Under a chain hoist, one pin carries both the rocker of the limit switches, which tips 7.4 degrees each way, and one side of the bag for the slack chain. Outward from the pin's middle, on both sides alike, come the rocker's 3 mm ears up to 17 mm, with 8.2 mm holes, cast lugs from 18 to 25 mm, with 8 mm holes, and the bag's 2.5 mm cheeks up to 28.5 mm, again with 8.2 mm holes. Bag and chain weigh about 12 kg and the rocker, with its springs, adds about 40 N; the place gets dust, oil mist and hose water, mechanics draw the pin to take the bag off, and the yearly number is 3,000.

The load is small. Even if all 12 kg hung on one section of the pin, 120 N over 50 mm² would be 2.4 MPa. The holes therefore decide the diameter: 7.95 mm slips into the lugs and leaves the rocker 0.25 mm to turn freely.

What matters is that the pin comes out easily and never clamps the cheeks. It has a 12 mm head at one end and a groove for an 8 mm circlip at the other, with 58 mm between them. The cheeks measure 57 mm over their outsides, so 0.5 mm stays free on each side. One circlip off, and the pin can be drawn by its head.

At this stress free-cutting steel is strong enough, and it turns quickly from bar, head and groove included. Zinc plating protects it from the hose water.

The part in build123d (millimetres):

```python
"""Rocker pin."""

from build123d import *

CIRCLIPS = {8: (7.6, 0.8, 1.5), 14: (13.4, 1, 2.1), 20: (19, 1.2, 2.6), 25: (23.9, 1.2, 3), 40: (37.5, 1.75, 4.4)}  # DIN 471: groove, thickness, width
ROCKER_PIN = 8
ROCKER_PIN_GRIP = 58


def across(size, middle=0):
    return (middle - size / 2, middle + size / 2)


def turn(*points, mode=Mode.ADD):
    """Revolves an outline of (diameter, z) about z; a third number rounds that corner."""
    with BuildSketch(Plane.XZ) as half:
        with BuildLine():
            Polyline(*[(d / 2, z) for d, z, *_ in points], close=True)
        make_face()
        for d, z, r in (point for point in points if len(point) == 3):
            fillet(half.vertices().sort_by_distance((d / 2, z, 0))[0], r)
    revolve(half.sketch, axis=Axis.Z, mode=mode)


def shaft(start, *steps, lead=0.5, root=0):
    """A stepped shaft from z = start through (diameter, z of its end). High steps have a chamfer and the root radius, low ones are a short cone."""
    def edge(d, other, z, way):
        if d - other > 2 * lead + 1.8:
            return [(d - 2 * lead, z), (d, z + way * lead)][::way]
        if root and other - d > 2 * (root + lead) + 1:
            return [(d, z, root)]
        return [(d, z + 2 * way * (0.1 < d - other < 1.8))]

    points, z = [(0, start)], start
    sizes = [0, *(d for d, _ in steps), 0]
    for before, (d, end), after in zip(sizes, steps, sizes[2:]):
        points += edge(d, before, z, 1) + edge(d, after, end, -1)
        z = end
    turn(*points, (0, z))


def clip_groove(d, z, way=1):
    """DIN 471 groove that begins at z, on the side of the parts it holds, and runs toward way; its far flank takes their thrust."""
    floor, thick, _ = CIRCLIPS[d]
    turn((floor, z), (2 * d, z), (2 * d, z + way * (thick + 0.1)), (floor, z + way * (thick + 0.1)), mode=Mode.SUBTRACT)


clip_z, head_z = across(ROCKER_PIN_GRIP)
with BuildPart() as pin:
    shaft(clip_z - 3, (ROCKER_PIN - 0.05, head_z), (1.5 * ROCKER_PIN, head_z + 2.5))
    clip_groove(ROCKER_PIN, clip_z, -1)

result = pin.part
```
